400 a year of this button go into a pocket clicker toy. Under the thumb it should feel pebbly, with nothing sharp to catch on.

It sits on a bought switch. Take the top of the switch's slider at rest as z = 0, on the button's axis, z up. The slider has an acetal cross on top, 3.6 mm tall and 4.0 mm across, arms 1.2 and 1.0 mm wide. It moves down 4 mm inside a 7.1 x 5.9 mm window. The switch's fixed top is 10.6 mm square at z = 0 and 14 mm square at z = -5.6.

Round the button is a 19 mm square well, corners R5.2, with its rim at z = 2.6 and a shelf at z = -4.2 outside a 16.2 mm square.

Thumb load is 50 N anywhere on top; the pull-off test is 67 N. Pocket temperatures reach 40 °C.

Half-spheres give a pebbly surface without edges, and they print face up without support. One of 3.7 mm diameter sits in the middle, six of 2.5 mm stand round it at 3.8 mm radius, and twelve of 1.6 mm at 6.6 mm, so the texture gets finer outward. With the button fully down, the flat top is 1 mm below the rim, while the middle bump still stands 0.85 mm above it.

The cap is PLA, with a 1.2 mm roof that bridges from the skirt to the boss. An 18.2 mm skirt leaves 0.4 mm a side in the well, and its edge lands on the shelf if the thumb pushes off centre.

The window limits the boss to 5.5 mm square, with a 4.1 x 1.17 mm cross socket. A 0.2 mm lead-in keeps the spread first layer out of the socket's mouth. Glue on a primed stem carries the 67 N, subject to a pull test.

The part in CadQuery (millimetres):

```python
"""Bump cap."""

import cadquery as cq

WELL = 19
WELL_R = 5.2
WALL = 1.2
CAP = 18.2
CAP_R = WELL_R - (WELL - CAP) / 2
CAP_TAPER = 17
CAP_ROUND = 0.3
CAP_H = 5.6
SKIRT_H = 2.4
HOLLOW_H = 4.4
HOLLOW_TAPER = 22  # follows the switch's top, and keeps the roof's bridge short
BOSS = 5.5  # square, for more wall at the tips of the cross; it enters the switch's window either way round
BOSS_R = 1
SOCKET_SPAN = 4.1  # MX keycap socket
SOCKET_ARM = 1.17  # MX keycap socket
SOCKET_LEAD = 0.2
BUMP_RINGS = [(0, 1, 3.7), (3.8, 6, 2.5), (6.6, 12, 1.6)]  # ring radius, count, bump diameter


def rounded_square(size, radius):
    return cq.Sketch().rect(size, size).vertices().fillet(radius).reset()


def cap_blank(taper):
    """The cap without its bumps: a straight skirt, tapered sides, a hollow that clears the switch, and the cross socket."""
    outline = rounded_square(CAP, CAP_R)
    skirt = cq.Workplane("XY").placeSketch(outline).extrude(SKIRT_H)
    sides = (
        cq.Workplane("XY", origin=(0, 0, SKIRT_H))
        .placeSketch(outline)
        .extrude(CAP_H - SKIRT_H, taper=taper)
    )
    hollow = (
        cq.Workplane("XY")
        .placeSketch(rounded_square(CAP - 2 * WALL, CAP_R - WALL))
        .extrude(HOLLOW_H, taper=HOLLOW_TAPER)
    )
    # the socket grips the stem's thick arm from end to end; the gaps at the thin arm and the tips take the glue
    boss_end = rounded_square(BOSS, BOSS_R)
    for turn in (0, 90):
        boss_end = boss_end.rect(SOCKET_SPAN, SOCKET_ARM, angle=turn, mode="s")
    reach = (SOCKET_SPAN + BOSS) / 4  # between the tips of the cross and the boss's sides
    boss = (
        cq.Workplane("XY")
        .placeSketch(boss_end)
        .extrude(HOLLOW_H)
        .faces("<Z")
        .edges(cq.selectors.BoxSelector((-reach, -reach, -0.1), (reach, reach, 0.1), boundingbox=True))
        .chamfer(SOCKET_LEAD)
    )
    return skirt.union(sides).cut(hollow).union(boss)


cap = cap_blank(CAP_TAPER).faces(">Z").edges().fillet(CAP_ROUND)
for radius, count, diameter in BUMP_RINGS:
    bumps = (
        cq.Workplane("XY", origin=(0, 0, CAP_H))
        .polarArray(radius, 0, 360, count)
        .sphere(diameter / 2, angle1=0, combine=False)
    )
    cap = cap.union(bumps)

result = cap
```
